A robot's foot is a steel tube, 245 mm outside and 229 mm inside. Please design the piece that closes its top and carries the column above.

Take the tube's axis and its top end as the datum. The piece becomes part of the tube for good. An aluminium collar, 216 mm across, stands on it with its face 16 mm above the datum. The collar has a spigot 99.7 mm in diameter and 4 mm long that must be centred, and eight M8 screws on a 126 mm circle that reach 15 mm below its face.

Motor leads up to 8 mm thick hang through the middle, so leave at least 90 mm open. The column brings a tilt of up to 150 N·m and a twist of 100 N·m. Heat from joining will move things a little. Dry indoors; one a year.

S235 welds to the tube, and a round piece with a spigot and a stepped bore is lathe work: turned from a sawn blank, then drilled and tapped.

A 4 mm spigot, 228 mm across, drops into the 229 mm tube and centres the ring for welding. The rim is 256 mm, so it overhangs the tube by 5.5 mm all round and gives the fillet weld a corner to lie in.

The bore is 100 mm, 0.3 mm over the collar's spigot, which leaves room for weld distortion. Only its upper 8 mm is that size; below, it opens to 104 mm, so there is less to bore accurately.

Eight M8 threads go right through the 16 mm, and the screws use 15 mm of them, nearly two diameters. A tilt of 150 N·m puts about 150/(8 × 0.126/4) = 600 N on the worst screw.

The model, in FreeCAD:

```python
"""Foot ring."""

import math

import FreeCAD as App
import Part
from FreeCAD import Vector

FOOT_D = 245
FOOT_WALL = 8
RING_D, RING_T, RING_BORE, RING_RELIEF = 256, 16, 100, 216
COLLAR_PCD, COLLAR_SCREWS = 126, 8
SPIGOT = 4


def polar(r, angle):
    return (r * math.cos(math.radians(angle)), r * math.sin(math.radians(angle)))


def circle_of(pcd, count):
    return [polar(pcd / 2, 360 * i / count) for i in range(count)]


def chamfered(corners):
    """The points of an outline whose corners (r, z, chamfer) may be broken."""
    points = []
    for i, corner in enumerate(corners):
        point = Vector(corner[0], 0, corner[1])
        if len(corner) > 2:
            for other in (corners[i - 1], corners[(i + 1) % len(corners)]):
                direction = (Vector(other[0], 0, other[1]) - point).normalize()
                points.append(point + direction * corner[2])
        else:
            points.append(point)
    return points


def half_section(corners):
    points = chamfered(corners)
    return Part.Face(Part.makePolygon(points + [points[0]]))


def holes(points, z, d, depth):
    """Holes from the face at z, downward."""
    return [Part.makeCylinder(d / 2, depth + 1, Vector(x, y, z - depth)) for x, y in points]


FOOT_RING = [(RING_RELIEF / 2, -SPIGOT), (FOOT_D / 2 - FOOT_WALL - 0.5, -SPIGOT, 1), (FOOT_D / 2 - FOOT_WALL - 0.5, 0), (RING_D / 2, 0), (RING_D / 2, RING_T, 2),
             (RING_BORE / 2, RING_T, 1), (RING_BORE / 2, RING_T / 2), (RING_BORE / 2 + 2, RING_T / 2), (RING_BORE / 2 + 2, 0), (RING_RELIEF / 2, 0)]

part = half_section(FOOT_RING).revolve(Vector(0, 0, 0), Vector(0, 0, 1), 360)
part = part.cut(holes(circle_of(COLLAR_PCD, COLLAR_SCREWS), RING_T, 8, RING_T + SPIGOT))

result = part
Part.show(result)
```
